Where a steel chamber stands on its deck, light must stay out and spilt buffer must stay on top, because mains parts lie below. Please define the seal. Datum: x from the centre line, y rearward, z up from the bench, mm.

The deck's top is at z = 93.2. The front plate's inner face is at y = 1.2, the back plate's at 285. The side walls are at x = ±196, each with a 1.21 thick foot turned inward on the deck as far as x = ±168. At the chamber's four corners the bent seams begin 4 above the deck and leave small gaps.

Screw heads on the feet start at x = ±173. A drawer's floor passes at z = 132, and a hand with a cloth reaches in to wipe. Chamber and deck are already screwed together. 1,500 a year.

Deck and chamber meet only once they are screwed together, so the seal has to go in afterwards, through the opening. I gun black silicone round the foot. It bonds to coated steel, stands water and ethanol, and follows whatever gap the sheets leave.

Four runs join into a ring, 6 x 6 mm in section. Six high is chosen for the corners: it closes the 4 mm gaps with 2 mm to spare. It is also low enough to wipe over, and stays more than 30 mm below the drawer's floor.

The front and rear runs lie in the corner between deck and plate, from wall to wall. The side runs don't follow the walls, since there the bend is already closed. They follow the inner edge of each foot, from x = 164 to 170. That puts 4 mm of silicone on the deck and 2 mm on top of the foot, and it stays 3 mm clear of the screw heads.

The ring as drawn doesn't seal the four screws, at x = ±177 and y = 40 and 250. They stand between the side runs and the walls, where buffer that runs off the drawer's sides collects, and it can seep under their heads and down the 4.5 mm holes to the mains parts. Before this is made, the seal must gain a cap of the same silicone over each head, 14 mm across and 5 mm high, gunned on once the screw is tight. That covers the 3.3 mm of head and washer, and grips 3 mm of the foot all round.

CAD program (build123d, mm):

```python
"""Floor bead. Sealant round the chamber's foot: it keeps light out, and spills out of the plinth."""

import math
from build123d import *

CUT = Mode.SUBTRACT
SIDES = (1, -1)
UP = (0, 0, 1)
AFT = (0, 1, 0)
T = 1.21
BEND, LAP = 2 * T, 16
PLINTH_TOP = 92
LEDGE = 168
FLOOR = PLINTH_TOP + T
HALF, DEEP, EAVES, ROOF, ROOF_HALF = 196, 285, 540, 740, 120  # the chamber inside
LEAN, SLOPE = math.degrees(math.atan2(HALF - ROOF_HALF, ROOF - EAVES)), math.hypot(HALF - ROOF_HALF, ROOF - EAVES)
BEAD = 6  # of black sealant in the chamber's seams


def hand(points, side):
    return [(side * p[0], *p[1:]) for p in points]


def box(x0, x1, y0, y1, r=0):
    return [(x0, y0, r), (x1, y0, r), (x1, y1, r), (x0, y1, r)]


def outline(points, grow=0):
    """A face through corners (x, y, radius); a point without a radius is the middle of an arc."""
    if sum(p[0] * q[1] - p[1] * q[0] for p, q in zip(points, points[1:] + points[:1])) < 0:
        points = points[:1] + points[:0:-1]
    ring = points + points[:1]
    wire = Wire([Edge.make_line(p[:2], q[:2]) if len(q) == 3 else Edge.make_three_point_arc(p[:2], q, ring[k + 2][:2])
                 for k, (p, q) in enumerate(zip(ring, ring[1:])) if len(p) == 3])
    face = Face(wire.offset_2d(grow, Kind.INTERSECTION) if grow else wire)
    for x, y, r in (p for p in points if len(p) == 3 and p[2]):
        face = face.fillet_2d(r + grow, [face.vertices().sort_by_distance((x, y, 0))[0]])
    return face


def slab(points, z0, z1, plane=Plane.XY, grow=0):
    return Solid.extrude(plane.offset(z0) * outline(points, grow), plane.z_dir * (z1 - z0))


def holes(places, d, long=16):
    return [p * Solid.make_cylinder(d / 2, long, Plane.XY.offset(-long / 2)) for p in places]


def strip(path, z0, z1, plane, t=T):
    """Sheet bent along a path, with the metal on its left, from z0 to z1 across."""
    ways = [(Vector(q) - Vector(p)).normalized() for p, q in zip(path, path[1:])]
    near, far = [], []
    for p, a, b in zip(path, ways[:1] + ways, ways + ways[-1:]):
        turn, out = a.cross(b).Z, Vector(p) + Vector(0, 0, 1).cross(a + b) * t / (1 + a.dot(b))
        near.append((*p, 0 if a is b else 2 * t if turn > 0 else t))
        far.append((out.X, out.Y, 0 if a is b else t if turn > 0 else 2 * t))
    return slab(near + far[::-1], z0, z1, plane)


def sheet(parts, *cuts):
    """One blank: its panels and flanges, less the openings and holes."""
    with BuildPart() as part:
        add(parts)
        for cut in cuts:
            add(cut, mode=CUT)
    return part.part


def clear(*names, d=4.5):
    return holes([p for name in names for p in PLACES[name]], d, 14)


def seats(host):
    """The holes of what is pressed into a piece."""
    return [hole for name, (where, d) in PRESSED_IN.items() if where == host for hole in holes(PLACES[name], d, 8)]


def make_wall(side):
    """A side of the chamber: upright, then leaning in, with laps to the deck, the front plate and the back plate."""
    short, slope = SLOPE - 2, Plane((HALF, 0, EAVES), x_dir=AFT, z_dir=(ROOF_HALF - HALF, 0, ROOF - EAVES))
    top = slope.origin + slope.z_dir * short
    laps = [(DEEP - T, LAP - T), (DEEP - T, 0), (T, 0), (T, -LAP)]
    wall = sheet([strip([(LEDGE, FLOOR), (HALF + T, FLOOR), (HALF + T, EAVES + T * math.tan(math.radians(LEAN / 2))), tuple(top - slope.y_dir * T)[::2]], BEND - DEEP, -T - BEND, Plane.XZ),
                  strip(laps, FLOOR + 4, EAVES - 4, Plane((HALF, 0, 0), x_dir=AFT, z_dir=UP)), strip(laps, 4, short - 4, slope)])
    if side < 0:
        return sheet(wall.mirror(Plane.YZ), seats("Wall"), clear("Deck screw"))
    return sheet(wall, seats("Wall"), seats("Right wall"), clear("Deck screw"), clear("Grommet", d=GROMMET[0]))


def make_right_wall():
    return make_wall(1)


def make_left_wall():
    return make_wall(-1)


GROMMET = (12, 8)
P = PLACES = {name: [Pos()] for name in ("Plinth", "Socket panel", "Deck", "Front plate", "Right wall", "Left wall", "Roof", "Back plate", "Slider guide", "Mast", "Camera arm",
                                         "Camera channel", "Door plate", "Tray", "Drawer plate", "Cover", "Reflector", "UV glass", "Glass frame", "Glass pad", "Glass joint",
                                         "Sill rail", "Jamb plate", "Stay", "Stay bracket", "Front bead", "Rear bead", "Floor bead")}
PRESSED_IN = {  # the piece that each is pressed into, and its hole
    "Foot nut": ("Plinth", 8.7), "Plinth nut": ("Plinth", 5.4), "Earth stud": ("Plinth", 4), "Board standoff": ("Socket panel", 4.2), "Inlet nut": ("Socket panel", 4.2),
    "Shelf nut": ("Socket panel", 5.4), "Shelf mount": ("Socket panel", 5.4), "Panel stud": ("Socket panel", 4), "Clip standoff": ("Deck", 7.1), "Deck stud": ("Deck", 4),
    "Front nut": ("Front plate", 5.4), "Wall nut": ("Wall", 5.4), "Switch standoff": ("Right wall", 4.2), "Wall mount": ("Right wall", 5.4), "Roof nut": ("Roof", 5.4),
    "Back nut": ("Back plate", 5.4), "Back mount": ("Back plate", 5.4), "Mast nut": ("Mast", 5.4), "Knob nut": ("Camera arm", 8.7), "Guide stud": ("Camera arm", 6),
    "Door nut": ("Door plate", 4.2), "Stay stud": ("Stay", 4), "Drawer nut": ("Drawer plate", 4.2),
    "Tray nut": ("Tray", 5.4), "Cut-out nut": ("Tray", 4.2), "Tray mount": ("Tray", 5.4), "Reflector standoff": ("Tray", 7.1), "Tray stud": ("Tray", 4)}

runs = [box(-HALF, HALF, y, y + BEAD) for y in (T, DEEP - BEAD)] + [hand(box(LEDGE + 2 - BEAD, LEDGE + 2, T, DEEP), s) for s in SIDES]

result = sheet([slab(run, FLOOR, FLOOR + BEAD) for run in runs], make_right_wall(), make_left_wall())
```
